A robot vacuum's laser scanner turns on top of its deck and needs a fixed guard that it can see through. Heights are from the floor, angles and radii from the scanner's axis, with 270° ahead.

- Scanner head: 55 mm across, top at 87.5, turning endlessly. Its 6 mm lens looks out at height 79 and should lose as little of the circle as possible.
- Base plate below: top at 57.3, with screws coming up at radius 39, at 90°, 225° and 315°. The bosses that take them end at 59.3.
- Deck: the guard enters from below through a 68.2 mm hole, whose rim ends at 72.7.
- Drive belt: leaves toward 170° at height 62.5, in a band 18 mm wide at radius 33.
- A motor that floats with the floor brush rises to height 63 and then reaches in to radius 32.5 near 36°.
- Load: a hand pressing down with 50 N.
- Total height: at most 105.
- 200,000 a year.

The guard has to carry a hand and still be mostly open. I mould it in ABS as one cup, 68 mm across at the crown, so it passes the deck's hole with 0.1 mm a side.

Three slots from 75.5 to 82 clear the lens's height and leave three posts of about 12° each. A rib behind each of them brings the slimmest to roughly 12 mm². These three carry it all, and 50 N gives 50 / 3 / 12 = 1.4 MPa. The ribs still clear the head by 1.9 mm.

The roof is a shallow dome, 2 mm thick at the middle, with its underside at 90. That leaves 2.5 mm for it to give before it touches the head.

Below 66 the wall is cut away except for a leg at each screw, which lets the belt and the motor's end through. Each leg ends in a 2 mm ear that fills the space between plate and boss. Four slides in the mould form the slots and the narrower waist below the crown.

The model, in FreeCAD:

```python
"""Turret cap."""

import math
import FreeCAD as App
import Part
from FreeCAD import Vector

DRAFT = 0.6  # on every moulded wall
WALL = 2
CLEAR = 3.3
ROBOT_H = 92
TURRET_R, TURRET_SLOT, TURRET_POSTS = 34, (75.5, 82), (90, 210, 330)
LIDAR_Z, LIDAR_BOSS_R, LIDAR_BOSS_ANGLES = 55.5, 39, (90, 225, 315)

ORIGIN, Z_AXIS = Vector(0, 0, 0), Vector(0, 0, 1)


def tan(degrees):
    return math.tan(math.radians(degrees))


def polar(r, degrees, about=ORIGIN):
    return about + Vector(r * math.cos(math.radians(degrees)), r * math.sin(math.radians(degrees)), 0)


def hull(*circles):
    """The outline that a belt takes round circles (centre, r), given anticlockwise."""
    normals = []
    for (a, ra), (b, rb) in zip(circles, circles[1:] + circles[:1]):
        d = b - a
        normals.append(math.degrees(math.atan2(d.y, d.x) - math.acos((ra - rb) / d.Length)))
    edges = []
    for k, (centre, r) in enumerate(circles):
        start, after = normals[k - 1], circles[(k + 1) % len(circles)]
        sweep = (normals[k] - start) % 360
        edges.append(Part.Arc(*(polar(r, start + sweep * t, centre) for t in (0, 0.5, 1))).toShape())
        edges.append(Part.LineSegment(polar(r, normals[k], centre), polar(after[1], normals[k], after[0])).toShape())
    return Part.Face(Part.Wire(edges))


def prism(corners, z0, z1):
    """A convex polygon extruded from z0 to z1, narrowing by the draft as it goes."""
    inset = abs(z1 - z0) * tan(DRAFT)
    base, tip = [], []
    for k, p in enumerate(corners):
        before = (p - corners[k - 1]).normalize()
        after = (corners[(k + 1) % len(corners)] - p).normalize()
        q = p + (after - before) * (inset / math.sin(before.getAngle(after)))
        base.append(Vector(p.x, p.y, z0))
        tip.append(Vector(q.x, q.y, z1))
    return Part.makeLoft([Part.makePolygon(c + c[:1]) for c in (base, tip)], True, True)


def turned(*profile):
    """A profile of (r, z) or (r, z, corner radius) revolved about z."""
    corners = [Vector(c[0], 0, c[1]) for c in profile]
    ends, arcs = [], []
    for k, (p, c) in enumerate(zip(corners, profile)):
        if len(c) < 3:
            ends.append((p, p))
            arcs.append(None)
            continue
        radius = c[2]
        a = (corners[k - 1] - p).normalize()
        b = (corners[(k + 1) % len(corners)] - p).normalize()
        half = a.getAngle(b) / 2
        reach = radius / math.tan(half)
        start, end = p + a * reach, p + b * reach
        middle = p + (a + b).normalize() * (radius / math.sin(half) - radius)
        ends.append((start, end))
        arcs.append(Part.Arc(start, middle, end).toShape())
    edges = []
    for k, arc in enumerate(arcs):
        if arc:
            edges.append(arc)
        edges.append(Part.LineSegment(ends[k][1], ends[(k + 1) % len(ends)][0]).toShape())
    return Part.Face(Part.Wire(edges)).revolve(ORIGIN, Z_AXIS, 360)


def pins(points, d, z0, z1):
    return [Part.makeCylinder(d / 2, z1 - z0, Vector(p.x, p.y, z0)) for p in points]


def turret_notches():
    """Gaps between the cap's legs, for the belt and the roller motor"""
    angles = (*LIDAR_BOSS_ANGLES, LIDAR_BOSS_ANGLES[0] + 360)
    return [prism([polar(20, a + 14), polar(60, a + 14), polar(70, (a + b) / 2), polar(60, b - 14), polar(20, b - 14)], 50, 66) for a, b in zip(angles, angles[1:])]


def turret_slots():
    low, high = TURRET_SLOT
    front, side, rear = ((TURRET_R - 1) * math.sin(math.radians(a)) for a in (54, 24, 6))

    def end(root, tip, beside):
        """Half an elliptic bar along the edge from root to tip, on the side away from beside."""
        centre = root + Vector(0, 0, (high - low) / 2)
        top = root + Vector(0, 0, high - low)
        ellipse = Part.Ellipse(top, centre + (tip - beside).normalize() * 1.9, centre)
        outline = Part.Wire([Part.ArcOfEllipse(ellipse, 0, math.pi).toShape(), Part.LineSegment(root, top).toShape()])
        return Part.Face(outline).extrude(tip - root)

    def slit(*plan):
        """A slot over the plan, with its first and last edges rounded."""
        p = [Vector(x, y, low) for x, y in plan]
        body = Part.Face(Part.makePolygon(p + p[:1])).extrude(Vector(0, 0, high - low))
        return body.multiFuse([end(p[0], p[1], p[2]), end(p[-1], p[-2], p[-3])])

    slots = [slit((1.9 - front, -13), (1.9 - front, -45), (front - 1.9, -45), (front - 1.9, -13))]
    for s in (1, -1):
        # the side and rear slots run into each other round the corner
        slots.append(slit((13 * s, 1.9 - side), (45 * s, 1.9 - side), (45 * s, 45), ((rear + 1.9) * s, 45), ((rear + 1.9) * s, 13)))
    return slots


def turret_room():
    return turned((0, 50), (TURRET_R - 2.4, 50), (TURRET_R - 2.9, 89.4, 2.6), (18, ROBOT_H - WALL), (0, ROBOT_H - WALL))


foot, r = LIDAR_Z + 1.8, TURRET_R
ears = [polar(LIDAR_BOSS_R, a) for a in LIDAR_BOSS_ANGLES]

cap = turned((0, foot), (r - 0.7, foot), (r - 1, TURRET_SLOT[1] + 0.6), (r, 84.4, 1.5), (r - 0.1, 91.3, 4.6), (18, ROBOT_H, 30), (0, ROBOT_H))
cap = cap.multiFuse([hull((polar(29, a), 5), (p, 3.8)).extrude(Vector(0, 0, WALL)).translated(Vector(0, 0, foot)) for a, p in zip(LIDAR_BOSS_ANGLES, ears)]).removeSplitter()
for opening in [turret_room(), *turret_notches(), *pins(ears, CLEAR, 50, 62), *turret_slots()]:
    cap = cap.cut(opening)

post = prism([Vector(r - 4.6, -0.9, 0), Vector(r - 2, -0.9, 0), Vector(r - 2, 0.9, 0), Vector(r - 4.6, 0.9, 0)], 90, 68)
cap = cap.multiFuse([post.rotated(ORIGIN, Z_AXIS, a) for a in TURRET_POSTS]).removeSplitter()

result = cap
Part.show(result)
```
